Design the housing that encloses three gear stages and holds the motor of a toy drive. Coordinates start at the output axis on the cover's outer face, z inward. The cover is 41 × 45 mm, centred on (7.5, 9.5), with 5 mm corners; its seat is at z 1.6, a lip 1.7 mm in from its edge rises to z 2.6, and its screw bosses at (22, -7) and (-6, 24) end at z 9.6 for ST2.2 × 13 screws. The output gear has a 6.6 mm journal from z 13.6 to 16.4. Two 2 mm pins at (13, 11) and (13, 0) end at z 15.2; their gears end at z 9.4 and 12.4. The motor, 20.1 mm round and 15.1 mm over its flats, lies at (13, 22) from z 11.4 to 36.4, with tags 7 mm either side of its axis that need soldering afterwards. Posts on the cover carry its front and centre it. A separate cap is welded on behind. Gear forces reach 8 N, and grease must stay in. We need 60,000 a year.

The parts go in from the cover side, so the case is a cup that one core can form: a gear chamber 13.4 mm deep and a tower for the motor. It is moulded in ABS with 1.6 mm walls.

The tower starts with 0.42 mm round the can and tapers by 1°. At the back, 21.5 mm on, only about 0.05 mm is left, so the mould's draft also centres the motor's back. Its front, with the pinion, is centred by the cover's posts, as the tower is too loose there. A ledge 0.1 mm behind the can stops it and leaves the tags open for soldering. The same ledge stands out 1.2 mm as the spigot for the welded cap.

The output journal runs in a 6.8 mm bore 2.8 mm long. Pin holes of 2.05 mm support the free ends, in bosses that keep 0.2 mm from the gears. Two screw bosses come down to z 9.6 and meet those of the cover. The sharp inside corners are a weak point to watch in the first mouldings.

The part in build123d (millimetres):

```python
"""Motor case. The gear chamber, and the tower that holds the motor. A ledge bears on the motor's back and leaves its tags free; it is also the spigot of the cap."""

import math
from build123d import *

DRAFT = 1
FLOAT = 0.2  # end play at each face
WALL = 1.6
CLEAR = 2.4
BOSS = 4.6
MODULE = 0.5
PINION_TEETH, CLUSTER_TEETH, OUTPUT_TEETH = 10, 34, 42  # 48.6 to 1
WHEEL_FACE = 2.5
PINION_FACE = 3.5
STAGE = MODULE * (PINION_TEETH + CLUSTER_TEETH) / 2
LAST_STAGE = MODULE * (PINION_TEETH + OUTPUT_TEETH) / 2
SECOND_AT, FIRST_AT, MOTOR_AT = [(LAST_STAGE, k * STAGE) for k in range(3)]
FIRST_Z = 3.4
SECOND_Z = 6.4
CLUSTER_LENGTH = WHEEL_FACE + PINION_FACE
PIN, PIN_LENGTH, PIN_Z, PIN_BOSS = 2, 14, 1.2, 3.9  # ISO 2338
JOURNAL = 6.6
UNIT_SIZE, UNIT_CENTRE, UNIT_CORNER = (41, 45), (7.5, 9.5), 5
CHAMBER_Z, BOSS_SPLIT = 15, 9.6
UNIT_SCREWS = [(22, -7), (-6, 24)]
CAN = 20.1
CAN_FLATS = 15.1
CAN_LENGTH = 25
MOTOR_Z = 11.4
CAN_PLAY = 0.42
MOTOR_BACK = MOTOR_Z + CAN_LENGTH
TOWER_Z = MOTOR_BACK + 0.1
SPIGOT = 1
SPIGOT_HEIGHT = 1.2
LOW = (Align.CENTER, Align.CENTER, Align.MIN)


def add_post(places, diameter, z0, z1, taper=DRAFT, mode=Mode.ADD):
    """Round bosses or holes from z0 to z1, narrowing toward z1."""
    height = abs(z1 - z0)
    with Locations(*[Plane((x, y, z0), (1, 0, 0), (0, 0, z1 - z0)) for x, y in places]):
        if taper:
            Cone(diameter / 2, diameter / 2 - height * math.tan(math.radians(taper)), height, align=LOW, mode=mode)
        else:
            Cylinder(diameter / 2, height, align=LOW, mode=mode)


def cut_holes(places, diameter, z0, z1):
    with Locations(*[(x, y, (z0 + z1) / 2) for x, y in places]):
        Cylinder(diameter / 2, abs(z1 - z0), mode=Mode.SUBTRACT)


def can_outline(grow=0):
    with BuildSketch() as outline:
        Circle(CAN / 2 + grow)
        Rectangle(2 * CAN, CAN_FLATS + 2 * grow, mode=Mode.INTERSECT)
    return outline.sketch


def unit_outline(inset):
    with BuildSketch() as outline:
        with Locations(UNIT_CENTRE):
            RectangleRounded(UNIT_SIZE[0] - 2 * inset, UNIT_SIZE[1] - 2 * inset, UNIT_CORNER - inset)
    return outline.sketch


def motor_case_room():
    with BuildPart() as part:
        extrude(Pos(0, 0, WALL) * unit_outline(WALL), CHAMBER_Z - WALL, taper=DRAFT)
        extrude(Pos(*MOTOR_AT, CHAMBER_Z) * can_outline(CAN_PLAY), TOWER_Z - CHAMBER_Z, taper=DRAFT)
    return part.part


back = CHAMBER_Z + WALL
with BuildPart() as part:
    extrude(Pos(0, 0, WALL) * unit_outline(0), back - WALL, taper=DRAFT)
    extrude(Pos(*MOTOR_AT, back) * can_outline(CAN_PLAY + WALL), TOWER_Z - back, taper=DRAFT)
    add(motor_case_room(), mode=Mode.SUBTRACT)
    extrude(Pos(*MOTOR_AT, TOWER_Z) * can_outline(SPIGOT), SPIGOT_HEIGHT)
    extrude(Pos(*MOTOR_AT, TOWER_Z) * can_outline(-SPIGOT), SPIGOT_HEIGHT, mode=Mode.SUBTRACT)
    add_post([(0, 0)], JOURNAL + 2 * WALL, CHAMBER_Z, CHAMBER_Z - WALL + 2 * FLOAT)
    cut_holes([(0, 0)], JOURNAL + 0.2, 0, back)
    for place, z in ((FIRST_AT, FIRST_Z), (SECOND_AT, SECOND_Z)):
        add_post([place], PIN_BOSS + 0.2, CHAMBER_Z, z + CLUSTER_LENGTH + FLOAT)
        cut_holes([place], PIN + 0.05, 0, PIN_Z + PIN_LENGTH + 0.1)
    add_post(UNIT_SCREWS, BOSS + 0.2, CHAMBER_Z, BOSS_SPLIT)
    add_post(UNIT_SCREWS, CLEAR + 0.25, BOSS_SPLIT, back, mode=Mode.SUBTRACT)

result = part.part
```
